This is the soft skin of a prosthetic fingertip, worn on the index finger, ring finger and thumb.

It goes over a rigid nylon core. Measured forward from the finger's last hinge, the core starts at 6.5 mm and ends at 29.1 mm. It is 11 to 11.6 mm wide and bends about 9 mm toward the palm. Behind it, the finger's hard cover reaches 4.5 mm forward of the hinge, and the tip must swing 90° past that cover without rubbing.

What it has to do:
- grip smooth objects, and take a 40 N push on its pad;
- stay on by itself, yet come off by hand when worn;
- on the index finger, work a touchscreen;
- stand water, soap and skin grease.

Yearly need: 1,200, of which 400 for the index. Tooling money is short.

Silicone grips, stretches and stands washing. I compression-mould it, since one small mould can serve all 1,200. The index version comes from the same mould in black, carbon-filled silicone to work a touchscreen, which has to be tried on real screens, with the finger's joints greased, before the 400 are made. The nylon core insulates it, and a screen may not feel so small a piece of rubber by itself, so it gets a conducting path to the wearer's skin. Of the index fingertip's designer I ask a cross pin 12 mm long instead of 10, where the core is pinned to its steel fork. The core is 11 mm wide there, so the pin stands out 0.5 mm on each side and presses into the sleeve, which still peels off over it. From the pin, metal parts lead through the finger to the screws that hold it in the hand. Of the hand's designer I ask a bare 0.2 mm stainless wire from the rear one of these screws to the nearest socket nut, whose steel face touches the skin. It's caught under the screw's head and beside the pressed-in nut, and needs a 1 mm hole from the screw's well into the hand's hollow; from there it fits the 0.3 mm gap round the socket. The finger then conducts as a bare one does, and the wearer must be told to keep it off live wires.

The wall is 1.5 mm on the pad and the sides. Where the tip slopes toward the palm it is thinner, measured square to the surface: about 1 mm under the bend, 20 mm from the hinge, and 1.1 mm on the back from there on. The inside is 0.3 mm smaller than the core all round, or 0.2 mm on those slopes, so the sleeve sits stretched and needs no glue. It follows the core's bend toward the palm, which holds it against being pulled straight off, and a worn one can still be peeled away.

It starts 6.5 mm forward of the hinge, 2 mm clear of the finger's cover while the finger is straight; bent to 90°, it still clears the cover by about 0.7 mm. Toward that open end the outside draws in, and the wall thins to between 0.7 and 0.8 mm, so the edge lies low where the tip swings past the cover. The closed end reaches 30.3 mm and is rounded. At its widest the sleeve measures 14 mm.

The model, in FreeCAD:

```python
"""Medium sleeve."""

import math
import FreeCAD as App
import Part
from FreeCAD import Vector


def polar(radius, angle):
    return radius * math.cos(math.radians(angle)), radius * math.sin(math.radians(angle))


SHOULDER = 6.5
TANG_Y = -3.3
SLEEVE_WALL = 1.5
TIP_SIZES = {"Long": (35.5, 11.3, 7, 10.4), "Medium": (30.3, 11, 7, 10.4), "Short": (26.5, 8.7, 6.5, 9.3)}  # length, droop, half width, depth of the heel


def tip_rows(size):
    length, droop, w, heel = TIP_SIZES[size]
    return [(SHOULDER, -6.7, 6.7, -heel, 4.2, TANG_Y, 2.6, 2.4), (10.5, -6.7, 6.7, 0.3 - heel, 4.2, -3.1, 2.6, 2.3),
            (length * 0.55, 0.3 - w, w - 0.3, -9.8, 3.2, -3.3, 2.4, 2.2), (length - 7.5, -w, w, -3.6 - droop, 9.6 - droop, 3 - droop, 2.2, 2.2),
            (length, -w, w, -6 - droop, 4.5 - droop, -1 - droop, 2.2, 2.2)]


def row_at(rows, x, wall=0, start=None, end=None):
    """The section at x, on curves through the rows that never overshoot them, less a wall and drawn in at the ends."""
    rates = [[(v - u) / (b[0] - a[0]) for u, v in zip(a, b)] for a, b in zip(rows, rows[1:])]
    slopes = [rates[0], *([2 * p * q / (p + q) if p * q > 0 else 0 for p, q in zip(a, b)] for a, b in zip(rates, rates[1:])), rates[-1]]
    k = min(max(sum(r[0] <= x for r in rows) - 1, 0), len(rows) - 2)
    h = rows[k + 1][0] - rows[k][0]
    t = (x - rows[k][0]) / h
    _, z0, z1, y0, y1, mid, back, palm = ((1 + 2 * t) * (1 - t) ** 2 * a + t * (1 - t) ** 2 * h * p + t * t * (3 - 2 * t) * b + t * t * (t - 1) * h * q
                                          for a, b, p, q in zip(rows[k], rows[k + 1], slopes[k], slopes[k + 1]))
    high = wide = 1
    for how, left in ((start, x - rows[0][0]), (end, rows[-1][0] - x)):
        if how and left < how[0]:
            shut = wall * (how[1] < 0.5)
            full = math.sqrt(max(0, 1 - ((how[0] - left) / (how[0] - shut)) ** 2))
            high, wide = (keep + (1 - keep) * full for keep in how[1:])
    return x, (z0 + z1) / 2, ((z1 - z0) / 2 - wall) * wide, (mid - y0 - wall) * high, (y1 - mid - wall) * high, mid, back, palm


def rim_point(row, angle):
    x, z, half, below, above, mid, back, palm = row
    c, s = polar(1, angle)
    n, height = (back, above) if s > 0 else (palm, below)
    r = (abs(c) ** n + abs(s) ** n) ** (-1 / n)
    return Vector(x, mid + r * s * height, z + r * c * half)


def rim_wire(row, points):
    curve = Part.BSplineCurve()
    curve.interpolate(Points=[rim_point(row, 270 + 360 * k / points) for k in range(points)],
                      PeriodicFlag=True, Parameters=[float(k) for k in range(points + 1)])
    return Part.Wire([curve.toShape()])


def body(rows, wall=0, start=None, end=None, count=18, points=20):
    """A smooth solid along x, lofted through evenly spaced sections."""
    a, b = (rows[k][0] + way * wall * bool(how and how[1] < 0.5) for k, way, how in ((0, 1, start), (-1, -1, end)))
    fine = [row_at(rows, a + (b - a) * (1 - math.cos(k * math.pi / 400)) / 2, wall, start, end) for k in range(401)]
    run = [0]
    for p, q in zip(fine, fine[1:]):
        run.append(run[-1] + math.hypot(q[0] - p[0], max(abs(v - u) for u, v in zip(p[2:5], q[2:5]))))
    picked = [fine[sum(r <= run[-1] * k / (count - 1) + 1e-6 for r in run) - 1] for k in range(count)]
    return Part.makeLoft([rim_wire(row, points) for row in picked], True, False, False, 8)


def tip_body(size, wall=0):
    """The tip's form, less a wall; its bend toward the palm is fixed."""
    return body(tip_rows(size), wall, start=(3, 0.97, 0.97) if wall else (3, 0.87, 0.87), end=(9, 0.08, 0.08), count=20)


size = "Medium"

skin = tip_body(size).cut(tip_body(size, SLEEVE_WALL))

result = skin
Part.show(result)
```
